- Drives an alternator from a V-belt, ISO 4183 section A: groove 13 mm wide at the rim, 34°.
- Outside diameter 82 mm, set by the drive ratio.
- Datum: the fan's face, on which the pulley sits, z away from the alternator. The belt's centre is at z 18.
- Shaft seat 16.97 mm, ending at z 12.5; an M16 thread runs from z 15.5 to 37.5.
- Key 5 mm wide, its top 10.5 mm from the axis, z -1 to 11.
- Spring washer 27.4 across and 3.5 thick, nut 24 across flats and 14.8 high, tightened by socket to 20 kN.
- Belt pull 500 N, torque 5 N m, 4,500 rpm, dust.
- 20,000 a year.

The nut and washer take up 18.3 mm of the shaft, and the belt runs at z 18, just where they sit. So the hub is short and the front is dished: the nut lies mostly inside the rim, in a recess 53 mm across that admits a socket.

The hub is 14 mm long, 1.5 mm beyond the end of the shaft's seat, so the nut clamps the pulley. At the back it stands out 8 mm, which puts the middle of the 20 mm rim on the belt's line.

A solid bar blank would weigh 1.16 kg for a part of about 0.4 kg. At this volume a forged C45 blank with the dish already formed saves most of that swarf. Groove and bore are then turned to run true, and the keyway is broached.

The groove is 12 mm deep and leaves 2.5 mm of metal over the dish. The front wall follows the groove's slope, about 4 mm thick. The keyway's top clears the key by 0.3 mm.

The model, in OpenSCAD:

```openscad
// Pulley.

$fn = 180;

FRONT_BEARING = [17, 40, 12];
PULLEY_D = 82;
PULLEY_W = 20;
PULLEY_L = 28;
BELT_W = 13;
BELT_ANGLE = 34;
BELT_DEPTH = 12;
PULLEY_HUB_D = 32;
PULLEY_HUB_L = 14;
PULLEY_DISH_D = 53;
PULLEY_MOUTH_D = 79;
KEY_W = 5;
KEYWAY_TOP = 10.8;
LEAD_IN = 0.5;
HUB_FILLET = 0.8;
DISH_FILLET = 0.4;
eps = 0.01;

function lean(height, angle) = height * tan(angle);

// Points of an arc about (x, y), from angle a to angle b.
function arc(x, y, radius, a, b, steps = 12) =
    [for (i = [0 : steps]) let (t = a + (b - a) * i / steps)
        [x + radius * cos(t), y + radius * sin(t)]];

bore = FRONT_BEARING[0] / 2;
hub = PULLEY_HUB_D / 2;
rim = PULLEY_D / 2;
dish = PULLEY_DISH_D / 2;
mouth = PULLEY_MOUTH_D / 2;
back = PULLEY_L - PULLEY_W;
middle = PULLEY_L - PULLEY_W / 2;
root = BELT_W / 2 - lean(BELT_DEPTH, BELT_ANGLE / 2);

// Half section through (r, z).
module profile() {
    polygon(concat(
        [[bore, LEAD_IN], [bore + LEAD_IN, 0], [hub, 0]],
        arc(hub + HUB_FILLET, back - HUB_FILLET, HUB_FILLET, 180, 90),
        [[rim - LEAD_IN, back], [rim, back + LEAD_IN]],
        // belt groove
        [[rim, middle - BELT_W / 2],
         [rim - BELT_DEPTH, middle - root],
         [rim - BELT_DEPTH, middle + root],
         [rim, middle + BELT_W / 2]],
        [[rim, PULLEY_L - LEAD_IN], [rim - LEAD_IN, PULLEY_L],
         [mouth, PULLEY_L],
         [dish, PULLEY_L - lean(mouth - dish, BELT_ANGLE / 2)]],
        arc(dish - DISH_FILLET, PULLEY_HUB_L + DISH_FILLET, DISH_FILLET, 0, -90),
        [[bore + LEAD_IN, PULLEY_HUB_L], [bore, PULLEY_HUB_L - LEAD_IN]]
    ));
}

module keyway() {
    translate([0, -KEY_W / 2, -eps])
        cube([KEYWAY_TOP, KEY_W, PULLEY_HUB_L + 2 * eps]);
}

module pulley() {
    difference() {
        rotate_extrude() profile();
        keyway();
    }
}

pulley();
```
